Please design a servo motor's front end, which bolts to the machine and holds the main bearing. Stations run rearward from the mounting face.

- Machine: 120 mm square flange, 110 h7 pilot 3.5 mm high, four 10 mm holes on a 145 mm circle. M8 heads sit behind.
- Bearing: 52 mm outside, from -1 to 14. Load: 744 N radial, 217 N axial outward, up to 147 N inward. A 28.2 mm snap ring enters from the front.
- Bearing's clamp plate: 58 mm, with three 9 mm lobes out to 71 mm; M2.5 screws from the front at 31 mm radius.
- Motor frame: begins at 16, with a 113 mm recess 3.5 mm deep. Four M5 screws at (53.5, 31.5), repeated every 90°, reach forward to 8. A 3 mm dowel sits at (53.5, -31.5).
- Winding: 102.5 mm across, from 14.5 back; from 17 inside 72 mm.

Peak torque 14.3 N m; splashed outside; 10,000 a year.

One piece has to carry the pilot, the bearing and the frame on a common axis. I cast it in A356 in a gravity die, because the 10 mm flange is thick for pressure casting, and leave 1.2 mm on the turned faces.

Behind the flange the corners are cut back to a 59.5 mm radius, 13 mm from each bolt's axis, so M8 heads fit. The bearing seat is 52.01 mm, with a shoulder at -1 that takes outward pull. The hub's face stops at 13.85, so the bearing stands 0.15 mm proud and the plate clamps it. A turned rim with three 10 mm gaps locates that plate by its lobes.

The 30 mm shaft hole passes the snap ring. A 113 mm spigot, 3 mm long, centres the frame. The M5 threads get 8 mm of engagement. Between hub and spigot the web is cored down to 4.5 mm under the face groove and stiffened by six ribs.

The part in build123d (millimetres):

```python
"""Front bracket."""

import functools
import math
from build123d import *

FLANGE, FLANGE_T, FLANGE_R = 120, 10, 7
PILOT_D, PILOT_H = 109.98, 3.5
BOLT_CIRCLE, BOLT_D = 145, 10
FRONT_L = 16
ARM_W, BULGE_R, EDGE_R, HOLLOW_R = 76, 59.5, 3, 4
DRAFT = 1
CORE_DRAFT = 3
FRONT_STOCK = 1.2
LEAD_IN = 0.5
TOOL_R = 0.4
CAST_R = 1.5
PRESS = 0.01
PIN_PRESS = 0.02
CLEAR = {2: 2.2, 2.5: 2.7, 3: 3.4, 5: 5.5}
TIE_XY, TIE = (53.5, 31.5), 5
SPIGOT_D = 113
SPIGOT_L = 3
DOWEL_XY = (53.5, -31.5)
DOWEL_D = 3
DOWEL_HOLE_L = 8
GROOVE_D, GROOVE_DEEP, BOSS_D, STEP_D, STEP_H, SHAFT_HOLE = 74, 3, 55, 44, 0.7, 30
FACE_SCREW, FACE_SCREW_R, FACE_SINK_D = 2.5, 31, 6.5
FACE_SEAT_AT = 1
THIRDS = (90, 210, 330)
WEB_AT, FRONT_BORE, FRONT_HUB_D, RIB_W, RIB_AT, SCREW_BOSS_D = 4, 104, 66, 5, 12, 8.5
RELIEF_D, RELIEF_L = 45, 0.6
B6205 = (25, 52, 15, 33.6)
FRONT_BEARING_AT = -1
RETAINER_AT = FRONT_BEARING_AT + B6205[2]
HUB_FACE_AT = RETAINER_AT - 0.15  # the outer ring stands proud, so that the retainer clamps it
LOBE_R = 4.5
RETAINER_SEAT_D, LOBE_SEAT_W = 58.4, 10


def polar(r, angle):
    return r * math.cos(math.radians(angle)), r * math.sin(math.radians(angle))


def turned(point, angle):
    """The point turned about the motor axis; a corner radius stays with it."""
    c, s = polar(1, angle)
    return point[0] * c - point[1] * s, point[0] * s + point[1] * c, *point[2:]


def pinwheel(point):
    return [turned(point, angle) for angle in (0, 90, 180, 270)]


def lean(height, angle=DRAFT):
    return height * math.tan(math.radians(angle))


def level(z):
    return Plane.XY.offset(z)


def figure(corners, plane=Plane.XY):
    """A sketch through corners (x, y) or (x, y, radius)."""
    with BuildSketch(plane) as sketch:
        Polygon(*[c[:2] for c in corners], align=None)
        for radius in sorted({c[2] for c in corners if len(c) > 2}):
            places = [c[:2] for c in corners if c[2:] == (radius,)]
            fillet([v for v in sketch.vertices() if any(math.dist((v.X, v.Y), p) < 1e-6 for p in places)], radius)
    return sketch.sketch


def half_section(corners):
    """A sketch to revolve about Z, through corners (r, z) or (r, z, radius)."""
    return figure(corners, Plane.XZ)


def body_section(z=0, inset=0):
    """The square body with its four corners relieved for the mounting bolts."""
    with BuildSketch(level(z)) as sketch:
        Rectangle(FLANGE - 2 * inset, ARM_W - 2 * inset)
        Rectangle(ARM_W - 2 * inset, FLANGE - 2 * inset)
        Circle(BULGE_R - inset)
        fillet(sketch.vertices().filter_by(lambda v: math.hypot(v.X, v.Y) < BULGE_R + 1), HOLLOW_R + inset)
        fillet(sketch.vertices().filter_by(lambda v: math.hypot(v.X, v.Y) > BULGE_R + 5), max(EDGE_R - inset, CAST_R))
    return sketch.sketch


def drilled(d, depth, tap=None, tap_depth=0):
    """The room of a blind hole with its drill point, from z = 0 down; the thread stands at its major diameter."""
    mouth = [(tap / 2, 0), (tap / 2, -tap_depth), (d / 2, -tap_depth)] if tap else [(d / 2, 0)]
    with BuildPart() as hole:
        revolve(half_section([(0, 0), *mouth, (d / 2, -depth), (0, -depth - lean(d / 2, 20))]), Axis.Z)
    return hole.part


BOLTS = pinwheel(polar(BOLT_CIRCLE / 2, 45))
TIES = pinwheel(TIE_XY)
FACE_SCREWS = [polar(FACE_SCREW_R, angle) for angle in THIRDS]
BEYOND = FLANGE  # a radius outside every piece


@functools.cache
def front_casting():
    """The front bracket as it leaves the gravity die, which its 10 mm flange calls for."""
    top, hub_top, floor = FRONT_L + SPIGOT_L + FRONT_STOCK, HUB_FACE_AT + FRONT_STOCK, GROOVE_DEEP - PILOT_H
    seat_r, hole_r = B6205[1] / 2 - FRONT_STOCK, SHAFT_HOLE / 2 - FRONT_STOCK
    with BuildPart() as casting:
        with BuildSketch(level(-FRONT_STOCK)):
            RectangleRounded(FLANGE, FLANGE, FLANGE_R)
        extrude(amount=FLANGE_T + FRONT_STOCK, taper=DRAFT)
        extrude(body_section(-FRONT_STOCK), amount=FRONT_L + 2 * FRONT_STOCK, taper=DRAFT)
        with Locations(level(-PILOT_H)):
            Cone(PILOT_D / 2 + FRONT_STOCK, PILOT_D / 2 + FRONT_STOCK + lean(PILOT_H, CORE_DRAFT), PILOT_H, align=(Align.CENTER, Align.CENTER, Align.MIN))
        with BuildSketch(level(FRONT_L)):
            Circle(SPIGOT_D / 2 + FRONT_STOCK)
        extrude(amount=top - FRONT_L, taper=CORE_DRAFT)
        # Stepped recess in the face
        revolve(half_section([(STEP_D / 2 - STEP_H, -PILOT_H), (STEP_D / 2, STEP_H - PILOT_H), (BOSS_D / 2 - 0.5, STEP_H - PILOT_H, 1), (BOSS_D / 2 + 0.3, floor, 0.8),
                              (GROOVE_D / 2 - CAST_R, floor, CAST_R), (GROOVE_D / 2, -PILOT_H), (GROOVE_D / 2, -2 * PILOT_H), (STEP_D / 2 - STEP_H, -2 * PILOT_H)]), Axis.Z, mode=Mode.SUBTRACT)
        # Room for the coil ends round the bearing hub
        revolve(half_section([(0, top), (FRONT_BORE / 2, top), (FRONT_BORE / 2 - lean(top - WEB_AT, CORE_DRAFT), WEB_AT, CAST_R),
                              (FRONT_HUB_D / 2 + lean(hub_top - WEB_AT, CORE_DRAFT), WEB_AT, CAST_R), (FRONT_HUB_D / 2, hub_top), (0, hub_top)]), Axis.Z, mode=Mode.SUBTRACT)
        with BuildSketch(level(WEB_AT)):
            with PolarLocations((FRONT_HUB_D + FRONT_BORE) / 4, 6, start_angle=THIRDS[0]):
                Rectangle((FRONT_BORE - FRONT_HUB_D) / 2 + RIB_W, RIB_W + 2 * lean(RIB_AT - WEB_AT, CORE_DRAFT))
        extrude(amount=RIB_AT - WEB_AT, taper=CORE_DRAFT)
        with BuildSketch(level(WEB_AT)):
            with Locations(*FACE_SCREWS):
                Circle(SCREW_BOSS_D / 2 + lean(hub_top - WEB_AT, CORE_DRAFT))
        extrude(amount=hub_top - WEB_AT, taper=CORE_DRAFT)
        # Cored bearing seat and shaft hole
        revolve(half_section([(0, -PILOT_H), (hole_r - 0.2, -PILOT_H), (hole_r, FRONT_BEARING_AT + FRONT_STOCK), (seat_r - lean(B6205[2], 2), FRONT_BEARING_AT + FRONT_STOCK, 0.8),
                              (seat_r, hub_top), (0, hub_top)]), Axis.Z, mode=Mode.SUBTRACT)
    return casting.part


def lobes(z, width):
    """Three lobes that end round the face screws."""
    with BuildSketch(level(z)) as sketch:
        for angle in THIRDS:
            SlotCenterPoint(polar(FACE_SCREW_R - LOBE_R, angle), polar(FACE_SCREW_R, angle), width)
    return sketch.sketch


pilot, spigot, seat, end = PILOT_D / 2, SPIGOT_D / 2, (B6205[1] + PRESS) / 2, FRONT_L + SPIGOT_L
with BuildPart() as bracket:
    add(front_casting())
    # Pilot and mounting face
    revolve(half_section([(pilot - LEAD_IN, -PILOT_H), (pilot, LEAD_IN - PILOT_H), (pilot, 0, TOOL_R), (BEYOND, 0), (BEYOND, -PILOT_H)]), Axis.Z, mode=Mode.SUBTRACT)
    # Spigot, the retainer's pilot, and the bearing seat, relieved in front of the inner ring
    revolve(half_section([(BEYOND, FRONT_L), (spigot, FRONT_L, TOOL_R), (spigot, end - LEAD_IN), (spigot - LEAD_IN, end), (RETAINER_SEAT_D / 2, end), (RETAINER_SEAT_D / 2, HUB_FACE_AT, TOOL_R),
                          (seat + LEAD_IN, HUB_FACE_AT), (seat, HUB_FACE_AT - LEAD_IN), (seat, FRONT_BEARING_AT, TOOL_R), (RELIEF_D / 2, FRONT_BEARING_AT),
                          (RELIEF_D / 2 - RELIEF_L, FRONT_BEARING_AT - RELIEF_L), (SHAFT_HOLE / 2, FRONT_BEARING_AT - RELIEF_L), (SHAFT_HOLE / 2, -PILOT_H), (0, -PILOT_H),
                          (0, 2 * end), (BEYOND, 2 * end)]), Axis.Z, mode=Mode.SUBTRACT)
    # Gaps in the pilot, which clock the retainer by its lobes
    extrude(lobes(HUB_FACE_AT, LOBE_SEAT_W), amount=2 * FRONT_STOCK, mode=Mode.SUBTRACT)
    with Locations(*BOLTS):
        Hole(BOLT_D / 2)
    with Locations(*TIES):
        Hole(TIE / 2)
    with Locations(*[Pos(x, y, -PILOT_H) * Rot(180, 0, 0) for x, y in FACE_SCREWS]):
        CounterBoreHole(CLEAR[FACE_SCREW] / 2, FACE_SINK_D / 2, FACE_SEAT_AT + PILOT_H)
    with Locations((*DOWEL_XY, FRONT_L)):
        add(drilled(DOWEL_D - PIN_PRESS, DOWEL_HOLE_L), mode=Mode.SUBTRACT)

result = bracket.part
```
